Heat from a drone's video processor has to cross a gap to a cast heat sink.

- Processor: 12 × 12 mm, flat top, 2.2 W without pause.
- Heat sink: a flat as-cast face, parallel to the processor and larger than it. Its own feet on the circuit board fix the gap at 0.75 mm, give or take the tolerances of board, solder and casting.
- No more than 10 °C may be lost across the gap.
- The processor's solder balls must not be loaded hard, in assembly or in a 1 m parcel drop.
- The part is put on the heat sink first and has to stay there while that is turned over.
- It must not conduct electricity.
- Make 1,000,000 a year.

The gap varies by the tolerances of three pieces, so a soft sheet suits it better than a thin film of paste. I take filled silicone, which insulates and is tacky enough to cling to the casting.

The sheet is 1 mm thick and is squeezed by 0.25 mm. That keeps it in touch on both faces when the gap comes out wide, and soft enough to spare the solder when it comes out narrow.

It measures 11 × 11 mm, half a millimetre inside the processor's edge. Squeezed, it spreads to about 12.7 mm and covers the whole processor. With a filler grade of 3 W/mK, the loss is 2.2 × 0.00075 / (3 × 0.00012) = 4.6 °C.

The pads are cut from sheet with a steel-rule die. The 1 mm corner radii suit the bent rule, and leave no sharp tips to lift.

The model, in build123d:

```python
"""Thermal pad."""

from build123d import *

PAD_T = 1
PAD_SIZE = (11, 11)
SOFT_R = 1
x = 0
y = 0
z0 = 0
z1 = PAD_T
size = PAD_SIZE
radius = SOFT_R
grow = 0

with BuildPart() as block:
    for z, more in ((z0, 0), (z1, grow)):
        with BuildSketch(Plane((x, y, z))):
            if radius:
                RectangleRounded(size[0] + 2 * more, size[1] + 2 * more, radius + more)
            else:
                Rectangle(size[0] + 2 * more, size[1] + 2 * more)
        if not grow:
            extrude(amount=z1 - z0)
            break
    else:
        loft(ruled=True)

result = block.part.solid()
```
